This is the lower of two plates that clamp a walking robot's six hip servos. The battery stands through it. Positions are in mm from the body's centre, x forward.
- Servo axes: (±120, ±60), facing out at 45°, and (0, ±100), facing straight out.
- Inward from each axis, M2 fixings lie at (14.5, ±13.5), (30.5, ±13.5) and (36, ±8). The case is 32 wide. A raised face, 20 wide and 3 high, ends at 32.5.
- A leg swings ±45° on the outer side of each axis.
- M3 spacers: (±79, ±36).
- Battery: x = -74.5 to 68.5, 17 wide, with 1.2 mm straps round it.
- A plug of 8.9 x 4.4 passes down 46 inward from each axis.
- Two 4 mm leads are tied to the edge at x = 44, y negative.
- Load: 106 N outward at any one hip.
- One a year, used indoors.

The part is flat and made once a year, so I laser it from 3 mm acrylic. That thickness also brings it level with the servos' raised faces. Each servo sits in an open fork, whose notch is 20.8 mm wide and leaves the leg's side free.

The battery opening is 145 x 21.4 mm, 1 mm clear of pack and straps all round. A middle leg's pull crosses it, so the strips beside it work as beams. Taken as 31 mm wide throughout, they see 106 x 145/4 = 3,840 N·mm over 3 x 31.3²/6 = 490 mm³, or 7.8 MPa. Acrylic bears about 10 MPa for long, so I cut no other large holes. Inside corners are R20 beside the middle forks, R5 at the corner forks and in the opening, and R1 in the notches, because acrylic cracks from sharp ones.

Six 6 x 11 mm slots pass the plugs. A 7 x 3 mm slot, 9 mm in from the edge, takes the tie.

The part in CadQuery (millimetres):

```python
"""Bottom plate. The legs put it in tension, so it stays whole on both sides of the battery."""

import cadquery as cq

CORNER_X, CORNER_Y, MIDDLE_Y = 120, 60, 100
LEGS = {
    "rear right": (-CORNER_X, -CORNER_Y, -135, 14, 1),
    "middle right": (0, -MIDDLE_Y, -90, 0, 1),
    "front right": (CORNER_X, -CORNER_Y, -45, -14, 1),
    "rear left": (-CORNER_X, CORNER_Y, 135, -24, -1),
    "middle left": (0, MIDDLE_Y, 90, 0, -1),
    "front left": (CORNER_X, CORNER_Y, 45, 24, -1),
}
M2_HOLE = 2.4
M3_FREE = 3.4
SERVO_FOOT = 38.5
CROWN_W = 20
CROWN_END = 32.5
ROW, ROW_X, FOOT_X, FOOT_Y = 13.5, (6.5, 14.5, 22.5, 30.5), 36, 8
FOOT_HOLES = [(FOOT_X, s * FOOT_Y) for s in (1, -1)]
BODY_HOLES = [(x, s * ROW) for x in ROW_X[1::2] for s in (1, -1)] + FOOT_HOLES
SHEET = 3
FINGER_W = 17
NOTCH_PLAY = 0.4
BODY_L, BODY_W, FINGER_START, FLARE = 216, 84, 10.5, (32, 62)
FLARE_R, ROOT_R = 20, 5                             # the plates' inside corners: beside the middle forks, and at the corner forks
SPACER_X = 79
SPACER_Y = 36
BATTERY = (137, 17, 44)
STRAP_T = 1.2
PACK_GUARD = (6, 12, 40)
RELIEF_X = 44
TIE_SLOT = (7, 3)
RIM_W = 9
LEAD_SLOT, LEAD_SLOT_X = (6, 11), 46
QUARTERS = [(1, 1), (-1, 1), (-1, -1), (1, -1)]
SPACERS = [(a * SPACER_X, b * SPACER_Y) for a, b in QUARTERS]


def rounded_plate(length, width, radius, x=0):
    """A piece of sheet with rounded corners, its middle at x."""
    return (
        cq.Workplane("XY")
        .box(length, width, SHEET, centered=(True, True, False))
        .edges("|Z")
        .fillet(radius)
        .translate((x, 0, 0))
    )


def crown_notch():
    """Room for the servo's raised face in a plate that lies on its flange."""
    return rounded_plate(2 * (CROWN_END + NOTCH_PLAY), CROWN_W + 2 * NOTCH_PLAY, 1)


SWING_SERVOS = [cq.Location((x, y, 0), (0, 0, 1), heading + 180) for x, y, heading, *_ in LEGS.values()]


def body_outline():
    """What both body plates share: a fork for each swing servo, and the spacers' holes."""
    flare = [(a * x, b * y) for a, b in QUARTERS for x, y in ((FLARE[0], BODY_W / 2), (FINGER_W, FLARE[1]))[::a * b]]
    outline = (
        cq.Workplane("XY")
        .rect(BODY_L, BODY_W)
        .extrude(SHEET)
        .union(cq.Workplane("XY").polyline(flare).close().extrude(SHEET))
    )
    fork = rounded_plate(SERVO_FOOT, 2 * FINGER_W, 2.5, FINGER_START + SERVO_FOOT / 2)
    for servo in SWING_SERVOS:
        outline = outline.union(fork.val().moved(servo))

    outline = (
        outline.edges("|Z")
        .filter(lambda e: abs(e.Center().x) <= FLARE[0] + 0.01 and abs(e.Center().y) <= FLARE[1] + 0.01)
        .fillet(FLARE_R)
    )
    outline = (
        outline.edges("|Z")
        .filter(
            lambda e: FLARE[0] + FLARE_R < abs(e.Center().x) <= BODY_L / 2 + 0.01
            and abs(e.Center().y) <= BODY_W / 2 + 0.01
        )
        .fillet(ROOT_R)
    )

    notch = crown_notch()
    holes = cq.Workplane("XY").pushPoints(BODY_HOLES).circle(M2_HOLE / 2).extrude(SHEET)
    for servo in SWING_SERVOS:
        outline = outline.cut(notch.val().moved(servo)).cut(holes.val().moved(servo))
    return outline.cut(cq.Workplane("XY").pushPoints(SPACERS).circle(M3_FREE / 2).extrude(SHEET))


# the battery stands through it
battery_opening = rounded_plate(
    BATTERY[0] + PACK_GUARD[0] + 2, BATTERY[1] + 2 * STRAP_T + 2, ROOT_R, -PACK_GUARD[0] / 2
)
tie_slot = (
    cq.Workplane("XY")
    .center(RELIEF_X, RIM_W + (TIE_SLOT[1] - BODY_W) / 2)
    .slot2D(*TIE_SLOT)
    .extrude(SHEET)
)
lead_slot = rounded_plate(*LEAD_SLOT, 2, LEAD_SLOT_X)

plate = body_outline().cut(battery_opening).cut(tie_slot)
for servo in SWING_SERVOS:
    plate = plate.cut(lead_slot.val().moved(servo))

result = plate
```
